- Job: on a glass-setting machine, the body slides sideways on two bars above the front axle. This part holds the bars' left ends.
- Datum: axle line for fore and aft, floor for height, machine centre for width.
- Below: a steel foot, 116 mm long and 74 wide, centred over the axle. Its top is 258 mm high, and its middle 212.5 mm from centre.
- Bars: 40 mm diameter, 365 mm high, one 40 mm ahead of the axle and one 130 mm behind. They must be free to find their line in the body's bushes before they are fixed.
- Caps 48 mm across and 8 mm thick close the bars' outer ends.
- Inboard, the body's slide tubes stop against this part, 205 mm from centre. Outboard, the tyre starts at 235 mm.
- Load: 7 kN down, and 6 kN sideways at bar height.
- Wet, gritty sites. 120 a year.

Between the stop face at 205 mm and the tyre at 235 there are 30 mm, and the caps take 8. A flat plate fits best, so I laser-cut it from 15 mm S355 and weld it upright on the middle of the foot. That leaves 7 mm between cap and tyre.

The sideways push bends it hardest at the foot: 6 kN x 107 mm on a section of 104 x 15 mm gives 165 MPa, even if the other end of the bars helps nothing. The 104 mm base leaves 6 mm of foot at each end for the weld.

The bar holes are 40.5 mm. The bars can settle in their bushes, and the caps are tightened afterwards; they still overlap the holes all round. About 16 mm of plate stays above and beside the holes, and the corners there are rounded to 30 mm. The plate is tumbled, then powder-coated after welding.

CAD program (CadQuery, mm):

```python
"""Left carrier, drawn lying flat: x runs rearward from the axle line, y is the height above the floor,
and z runs outward from the stop face, which is 205 mm left of the machine's centre."""

import cadquery as cq

SADDLE_Z = 243
CARRIER_T, BAR_D, BAR_XS, BAR_Z = 15, 40, (-40, 130), 365
CARRIER_Z = SADDLE_Z + CARRIER_T

result = (
    cq.Workplane("XY")
    .polyline([
        (-52, CARRIER_Z),
        (52, CARRIER_Z),
        (BAR_XS[1] + 36, BAR_Z - 30),
        (BAR_XS[1] + 36, BAR_Z + 36),
        (BAR_XS[0] - 36, BAR_Z + 36),
        (BAR_XS[0] - 36, BAR_Z - 40),
    ])
    .close()
    .extrude(CARRIER_T)
    .edges("|Z").edges("not <Y")
    .fillet(30)
    .faces(">Z").workplane(origin=(0, 0, 0))
    .pushPoints([(x, BAR_Z) for x in BAR_XS])
    .hole(BAR_D + 0.5)  # the bars line up in their bushes, then the caps are tightened
)
```
